- Hangs from the middle of a convex mirror, over an upward camera, inside a clear tube 74 mm in bore. Light that reflects off the tube's inner wall crosses the axis and makes ghost images; this part must block it.
- Mirror: a blind hole 3.1 mm across and 7 mm deep, with a flat 5 mm across round it.
- The lens's front is 69 mm below that flat, and its pupil 80 mm below.
- Seen from the pupil, the camera's own image fills a cone of 3° to each side of the axis. Anything outside it costs useful view.
- It carries no load but its own weight and the robot's shaking.
- Five a year.

To catch the ghosts it should be long; to stay out of the picture it must be thin. It hangs 60 mm below the mirror, which leaves 9 mm to the lens.

Seen from the pupil, the tip matters most because it is nearest. At 1.4 mm across and 20 mm away it takes up 2.0° to each side. The root, 5 mm across at 80 mm, takes up 1.8°. Both stay inside the 3° that the camera hides anyway.

The taper has two parts: quick from 5 to 3 mm over the first 12 mm, then slow down to the tip. This gives a broad shoulder on the mirror's flat and a slim stem. A 3 mm shank, 6 mm long, fits the hole and leaves 1 mm at its bottom for glue.

Black resin is printed to shape with the tip up. It needs no paint to be dark, and turning so thin a taper would bend it.

The part in build123d (millimetres):

```python
"""Needle."""

from build123d import *

NEEDLE_L, NEEDLE_D, NEEDLE_TIP, NEEDLE_WAIST, NEEDLE_SHANK = 60, 5, 1.4, (3, 12), (3, 6)


def half_section(*points):
    """A turned piece's section, as (radius, z)."""
    with BuildSketch(Plane.XZ) as sketch:
        Polygon(*points, align=None)
    return sketch.sketch


with BuildPart() as part:
    revolve(half_section((0, -NEEDLE_L), (NEEDLE_TIP / 2, -NEEDLE_L), (NEEDLE_WAIST[0] / 2, -NEEDLE_WAIST[1]), (NEEDLE_D / 2, 0), (NEEDLE_SHANK[0] / 2, 0), (NEEDLE_SHANK[0] / 2, NEEDLE_SHANK[1]), (0, NEEDLE_SHANK[1])), Axis.Z)

result = part.part
```
